Riders of this children's track bike stand nearly all the time, but the saddle still gets knocked by knees and sat on between races. The pad is what they touch.

- It covers a stiff nylon shell about 158 mm long and 98 mm across at its widest.
- Measured from the saddle's base plane, which lies 5 mm below the lowest point of the edge, the shell's crown is 74 mm high near the tail, 48 mm at the middle and about 40 mm towards the nose.
- Its edge has to end flush with the shell's lower edge all round.
- The whole saddle must stay within 200 × 130 mm, to leave room for the thighs.
- A 60 kg rider may sit on it.
- It is rained on and hosed, and must not hold water.
- 3,000 are needed a year, at low cost.

Since the rider hardly sits, the pad only has to take the edge off knocks and short rests. I make it a layer of foam about 7 mm thick that follows the shell. That brings the saddle to about 170 mm long and some 114 mm wide, inside the room for the thighs.

It is foamed in a closed mould and forms its own skin there. The skin sheds water, and no cover has to be cut, stretched and fixed by hand, which suits the cost at this volume. The inside has the shell's own form, so the pad slips over and is glued across the whole surface. Pad and shell end on the same curved lower edge: low at the sides in the middle and swept up at the tail.

The part in FreeCAD (millimetres):

```python
"""Saddle pad."""

from math import atan2, cos, sin
import FreeCAD as App
import Part
from FreeCAD import Vector

FOAM_T = 7
SADDLE_ROWS = [(-98, 50, 25), (-92, 65, 35), (-83, 77, 44), (-70, 81, 51), (-50, 72, 55), (-25, 60, 52), (0, 55, 43), (25, 52, 32),
               (48, 47, 25), (63, 37, 21), (72, 24, 17), (78, 8, 14)]  # along, top, half width
SKIRT = [(-110, 78), (-94, 56), (-70, 32), (-30, 8), (0, 5), (30, 8), (55, 13), (90, 17)]


def saddle_body(inset):
    """The saddle's form, inset below its skin, running on under the skirt."""
    arches = []
    for k, (x, top, half) in enumerate(SADDLE_ROWS):
        a, b = SADDLE_ROWS[max(k - 1, 0)], SADDLE_ROWS[min(k + 1, len(SADDLE_ROWS) - 1)]
        slope = atan2(b[1] - a[1], b[0] - a[0])
        x, top, half, foot = x + inset * sin(slope), top - inset * cos(slope), half - inset, -14 - inset
        side = [(half + 3, foot), (half + 1, top), (half, 1.1 * top - 0.1 * foot)]
        poles = [Vector(x, y, z) for y, z in side + [(-y, z) for y, z in side[::-1]]]
        arch = Part.BezierCurve()
        arch.setPoles(poles)
        arches.append(Part.Wire([arch.toShape(), Part.LineSegment(poles[-1], poles[0]).toShape()]))
    return Part.makeLoft(arches, True, False, False, 8)


def under_skirt():
    points = [Vector(x, 0, z) for x, z in SKIRT]
    curve = Part.BSplineCurve()
    curve.interpolate(points)
    base = Part.makePolygon([points[-1], Vector(SKIRT[-1][0], 0, -50), Vector(SKIRT[0][0], 0, -50), points[0]])
    face = Part.Face(Part.Wire([curve.toShape()] + base.Edges))
    return face.extrude(Vector(0, -80, 0)).fuse(face.extrude(Vector(0, 80, 0)))


result = saddle_body(0).cut(under_skirt()).cut(saddle_body(FOAM_T))
Part.show(result)
```
